A worn frame hangs on two shoulder straps, each of which ends in a cam buckle above the waist belt. This part ties the buckle to the belt. Measure from the belt's upper edge.

- The belt is 75 mm tall and 3 mm thick; the part is sewn to its inner face.
- The buckle's lower edge is 6.5 mm above the belt. Its slot for this part is 39 mm wide and ends 18.5 mm above the belt, at a bar round which the part is sewn.
- The shoulder strap beside it is 38 mm wide.
- Pull: up to 200 N, nearly straight up.
- It lies against the wearer's clothes for a full shift, in sweat.
- 200 a year.

The pull runs in a straight line from buckle to belt, so a plain rectangle of webbing does the job. It is 38 mm wide like the strap, and passes the 39 mm slot with half a millimetre a side.

It is folded round the buckle's bar into two legs of 72 mm, which lie on each other. Of each, 18.5 mm reaches up to the end of the buckle's slot, and 53.5 mm lies on the belt. This gives about 20 cm² for stitching and still ends 21.5 mm above the belt's lower edge.

A single leg would stop at the buckle's bar with nothing to go round it, and couldn't hold the buckle. So the part is cut 80 mm longer than one leg, 152 mm in all: about 8 mm for the turn round the bar, and 72 mm to come back down and be sewn to the belt together with the first leg. The seam goes through both legs and the belt, 9 mm in all, which takes a heavy harness machine.

The two legs share the pull. At 3 mm thick each, 200 N pulls the fabric with only 200/(2 × 38 × 3) = 0.9 MPa, so the seam decides and not the webbing. The corners are rounded by 1 mm. It is cut flat from the same padded webbing as the belt, which is soft against clothes.

CAD program (build123d, mm):

```python
"""Buckle tab, flat as it is cut. y runs up; y = 0 is the end of the buckle's slot, 18.5 above the belt's upper edge.
What lies above that is folded round the buckle's bar and comes back down."""

import math
from build123d import *

WEBBING = 3


def face_of(edges, z=0):
    face = Face(Wire(edges))
    return (face if face.normal_at().Z > 0 else -face).moved(Pos(0, 0, z))


def outline(corners, z=0):
    """A polygon whose corners (x, y, radius) are rounded."""
    points, ends, arcs = [Vector(*c[:2]) for c in corners], [], []
    for k, p in enumerate(points):
        r = corners[k][2] if len(corners[k]) > 2 else 0
        a, b = (points[k - 1] - p).normalized(), (points[(k + 1) % len(points)] - p).normalized()
        angle = math.radians(a.get_angle(b)) / 2
        ends.append((p + a * (r / math.tan(angle)), p + b * (r / math.tan(angle))))
        arcs.append([Edge.make_three_point_arc(ends[-1][0], p + (a + b).normalized() * (r / math.sin(angle) - r), ends[-1][1])] if r else [])
    edges = []
    for k, (start, _) in enumerate(ends):
        run = (start - ends[k - 1][1]).dot((points[k] - points[k - 1]).normalized())
        assert run > -1e-6, f"no room for the radius at {corners[k]}"
        edges += ([Edge.make_line(ends[k - 1][1], start)] if run > 1e-6 else []) + arcs[k]
    return face_of(edges, z)


def oblong(x0, y0, x1, y1, radius=0, z=0):
    return outline([(x0, y0, radius), (x1, y0, radius), (x1, y1, radius), (x0, y1, radius)], z)


STRAP_W = 38
TAB_L = 72  # each of the two legs
TAB_TURN = 8  # round the buckle's bar


def tab_shape():
    return oblong(-STRAP_W / 2, -TAB_L, STRAP_W / 2, TAB_TURN + TAB_L, 1)


shape = tab_shape()
thickness = WEBBING

with BuildPart() as piece:
    extrude(shape, thickness / 2, both=True)

result = piece.part
```
